Please design the left outer wall of a laminar flow cabinet, including its front post and rear corner. Heights count from the stand's top, depths from the stand's front edge, widths from the cabinet's middle.

The outside lies at 730 mm, the chamber at 645 mm, the roof's top at 1175 mm. The post's front starts at depth -15 mm and leans back 5 degrees. A sash guide lies on the post's chamber face, up to 47 mm behind that front; its five screws sit 40 mm behind it, 105 to 1105 mm up the slope. A gas spring's M6 stud, 1110 mm high and 11 mm behind the front, brings 180 N. It passes through a 60 x 16 x 4 mm pad, welded to the post's chamber face to spread its moment, and screws into an M6 nut welded inside the post.

The back panel lies at depth 618.5 mm, with five screws at width 658 mm, every 270 mm from height 47 mm. A window pane rests inside with 8 mm of lap: heights 57 to 758 mm, from 60 mm behind the sloping front to depth 589 mm.

Load, with 500 N on the worktop close by: 193 x 9.81 / 2 + 500 = 1450 N. Wiped with ethanol; 300 a year.

Wall, post and rear corner are one piece of 1.5 mm DC01 sheet, laser cut and folded along three lines, so the outside has no seam. At 300 a year a press tool for so large a panel would not pay. It is powder coated, with threads masked.

The post is 85 mm wide, which brings its inner face to the chamber. Its two front bends follow the 5 degree lean, so the inner face backs the sash guide along its whole length. The inner return is 58 mm deep and leaves 11 mm behind the guide. It has five 3.3 mm pilot holes for the guide and a 6.5 mm hole for the spring's stud.

At the rear an 85 mm flange seats the back panel, with the screws 13 mm from its edge. The window opening is 685 mm high, 522 mm wide at the foot and 462 mm at the head, which gives the pane its 8 mm of lap.

Thin sheet is enough: on the post alone, 1450 / (190 x 1.5) = 5 MPa.

The part in FreeCAD (millimetres):

```python
"""Left side.

In the result x = 0 is the outside, 730 mm left of the cabinet's middle, and z = 0 is the stand's top.
BASE, WORKTOP, CEILING, HEIGHT and STRUT_Z are heights above the floor, which lies 675 mm lower.
"""

import FreeCAD as App
import Part
from FreeCAD import Vector
from math import cos, radians, sqrt, tan

WIDTH, DEPTH, HEIGHT = 1460, 620, 1850
SHEET, BEND = 1.5, 1.5  # casing sheet, inside radius
CORNER = SHEET + BEND
PILOT = 3.3
SIDES = (-1, 1)
BASE = 675
SLOPE, POST_Y = 5, -15  # lean of the front, and where it starts
POST_W, POST_D, POST_R = 85, 58, 20
INNER = WIDTH / 2 - POST_W
WORKTOP = 730
CEILING = 1435
REAR_Y, BACK_Y = 590, DEPTH - SHEET
WINDOW_LAP = 10
BACK_SCREWS = [(s * (INNER + 13), 47 + 270 * k) for s in SIDES for k in range(5)]
SASH_H = 700
SASH_S = 70
TRAVEL = 370
GUIDE_OVER = 10
GUIDE_L = SASH_H + TRAVEL + 2 * GUIDE_OVER
GUIDE_S = SASH_S - GUIDE_OVER + GUIDE_L / 2
GUIDE_SCREW_D, GUIDE_SCREWS = 40, (-500, -250, 0, 250, 500)
STRUT_D = 11
STRUT_Z = 1785


def front_y(z, d=0):
    """y at height z, d behind the face of the posts."""
    return POST_Y + (z - BASE) * tan(radians(SLOPE)) + d / cos(radians(SLOPE))


def slant(x, s, d):
    """A place on the sloping front, facing the user."""
    front = App.Placement(Vector(0, POST_Y, BASE), App.Rotation(Vector(1, 0, 0), 90 - SLOPE))
    return front.multVec(Vector(x, s, -d))


STRUT_FOOT = (front_y(STRUT_Z, STRUT_D), STRUT_Z)


def bent_line(points, radii):
    """Edges along the points, with the square corners rounded."""
    edges, start = [], points[0]
    for before, corner, after, r in zip(points, points[1:], points[2:], radii):
        u, v = (before - corner).normalize(), (after - corner).normalize()
        first, last = corner + u * r, corner + v * r
        middle = corner + (u + v) * (r * (1 - sqrt(0.5)))
        edges += [Part.LineSegment(start, first).toShape(), Part.Arc(first, middle, last).toShape()]
        start = last
    return edges + [Part.LineSegment(start, points[-1]).toShape()]


def section(*points, radii=(CORNER,), t=SHEET):
    """Section of bent sheet; the metal lies to the left of the points."""
    outer = [Vector(x, y, 0) for x, y in points]
    left = [Vector(0, 0, 1).cross(b - a).normalize() for a, b in zip(outer, outer[1:])]
    inner = [outer[0] + left[0] * t]
    inner += [p + (m + n) * t for p, m, n in zip(outer[1:], left, left[1:])]
    inner += [outer[-1] + left[-1] * t]
    edges = bent_line(outer, radii)
    edges += [Part.LineSegment(outer[-1], inner[-1]).toShape()]
    edges += bent_line(inner[::-1], [r - t for r in radii[::-1]])
    edges += [Part.LineSegment(inner[0], outer[0]).toShape()]
    return Part.Face(Part.Wire(edges))


def holes(places, d, direction, depth=2 * CORNER):
    """Round holes through the sheet that lies at the places."""
    return [Part.makeCylinder(d / 2, depth, p - direction * (depth / 2), direction) for p in places]


def window_outline(inset, rear=REAR_Y + 1):
    """The side window in y and z, so far inside its reveal."""
    low, high = WORKTOP + inset, CEILING - inset
    return [(front_y(low, POST_D + inset), low), (rear - inset, low), (rear - inset, high), (front_y(high, POST_D + inset), high)]


def side_sheet(points):
    """Flat sheet of the outer side, from its outline in y and z."""
    corners = [Vector(0, y, z - BASE) for y, z in points]
    return Part.Face(Part.makePolygon(corners + corners[:1])).extrude(Vector(-SHEET, 0, 0))


def make_side_panel():
    """Outer side, wrapped round the front post and the rear corner."""
    base, tall = Vector(0, 0, BASE), HEIGHT - BASE

    post = section((-POST_W, POST_D), (-POST_W, 0), (0, 0), (0, POST_D), radii=(CORNER, POST_R))
    post = post.extrude(Vector(0, 0, tall + 30))
    lean = App.Placement(Vector(0, POST_Y, 0), App.Rotation(Vector(1, 0, 0), -SLOPE))
    start = App.Placement(Vector(0, 0, -10), App.Rotation())
    post = post.transformed((lean * start).toMatrix())
    post = post.common(Part.makeBox(WIDTH, WIDTH, tall, Vector(-WIDTH / 2, -WIDTH / 2, 0)))

    rear = section((0, REAR_Y), (0, BACK_Y), (-POST_W, BACK_Y)).extrude(Vector(0, 0, tall))

    side = side_sheet([(front_y(BASE, 30), BASE), (REAR_Y, BASE), (REAR_Y, HEIGHT), (front_y(HEIGHT, 30), HEIGHT)])
    side = side.cut(side_sheet(window_outline(WINDOW_LAP)))

    panel = post.fuse(side).fuse(rear).removeSplitter()

    along_x, along_y = Vector(1, 0, 0), Vector(0, 1, 0)
    drills = holes([slant(-POST_W, GUIDE_S + s, GUIDE_SCREW_D) - base for s in GUIDE_SCREWS], PILOT, along_x)
    drills += holes([Vector(-POST_W, *STRUT_FOOT) - base], 6.5, along_x)
    drills += holes([Vector(x - WIDTH / 2, BACK_Y, h) for x, h in BACK_SCREWS if x > 0], PILOT, along_y)
    return panel.cut(drills)


result = make_side_panel().mirror(Vector(0, 0, 0), Vector(1, 0, 0))
Part.show(result)
```
